- Ties the ends of two outrigger tubes on a simulator's cockpit and carries two leg joints beneath them.
- Datum: a point midway between the tubes, level with the cap's top. "Out" is away from the cockpit.
- Tubes: 35 mm across, level, 123 mm to each side, their tops 6 mm below the datum. They come from inside and end 63 mm out.
- Two joint plates, 146 mm wide in the outward direction, fit in below. They slope 28°, rising away from the middle. Their undersides run from 43 mm aside, 99 mm down, to 137 mm aside, 50 mm down.
- Each joint pushes or pulls up to 8,140 N.
- A 40 mm post stands on top.
- Outer side: a junction box on two M4 screws, 122 mm apart and 62 mm down, and an M4 earth screw.
- Made 80 times a year.

The joint plates need support along both edges, and the tubes need tying together. A channel does both: 6 mm S355, laser-cut, with two skirts folded down.

The skirts are 158 mm apart outside, so the 146 mm plates fit between them. They reach 105 mm down, just past the plates' lowest edge. Parked, each leg's thrust passes about 48 mm inboard of its tube's axis, which makes 391 N m at full force. Midway between the tubes, two skirts this deep see about 18 MPa from it.

The inner skirt is only 204 mm wide, because the tubes come in on either side of it. The outer one is 280 mm wide and covers the tube ends. Its lower corners are cut away just below the plates' raised ends.

Three M4 threads in the outer skirt take the junction box and the earth screw. The earth thread and the land round it are masked from the paint.

The part in CadQuery (millimetres):

```python
"""Right head cap. Tapped for the junction box and the frame's earth screw"""

import cadquery as cq

TAB = 12
HEAD_IN, HEAD_OUT, HEAD_HALF, HEAD_SKIRT, HEAD_NARROW, HEAD_SHOULDER, HEAD_T, HEAD_BEND = 825, 983, 140, 105, 102, 46, 6, 10
JUNCTION, JUNCTION_DROP, FRAME_EARTH = (110, 60, 40), 62, (95, 25)  # on the right outrigger's head
SIDES = (-1, 1)


def make_head_cap():
    """Lies on an outrigger's two tubes; its skirts carry the joint plates. Origin on top, over the joints."""
    half, edge = (HEAD_OUT - HEAD_IN) / 2, HEAD_T + HEAD_BEND

    def fold(half_width):
        """The sheet from the middle out to the right, with its flange folded down."""
        return (
            cq.Workplane("XZ")
            .lineTo(half - edge, 0)
            .tangentArcPoint((half, -edge), relative=False)
            .lineTo(half, -HEAD_SKIRT)
            .lineTo(half - HEAD_T, -HEAD_SKIRT)
            .lineTo(half - HEAD_T, -edge)
            .tangentArcPoint((half - edge, -HEAD_T), relative=False)
            .lineTo(0, -HEAD_T)
            .close()
            .extrude(half_width, both=True)
        )

    cap = (
        cq.Workplane("XY")
        .box(2 * (half - edge), 2 * HEAD_HALF, HEAD_T, centered=(True, True, False))
        .translate((0, 0, -HEAD_T))
        .union(fold(HEAD_HALF))
        .union(fold(HEAD_NARROW).mirror("YZ"))
    )
    for s in SIDES:
        corner = (
            cq.Workplane("YZ", origin=(half, 0, 0))
            .polyline([(s * HEAD_HALF, -HEAD_SHOULDER), (s * HEAD_NARROW, -HEAD_SKIRT), (s * HEAD_HALF, -HEAD_SKIRT)])
            .close()
            .extrude(-HEAD_T)
        )
        cap = cap.cut(corner)
    return cap


# Places on the outer skirt: across, up
JUNCTION_HOLES = [(s * (JUNCTION[0] + TAB) / 2, -JUNCTION_DROP) for s in SIDES]
EARTH_HOLE = (FRAME_EARTH[0], -FRAME_EARTH[1])

holes = (
    cq.Workplane("YZ", origin=((HEAD_OUT - HEAD_IN) / 2, 0, 0))
    .pushPoints([*JUNCTION_HOLES, EARTH_HOLE])
    .circle(4 / 2)
    .extrude(-HEAD_T)
)

result = make_head_cap().cut(holes)
```
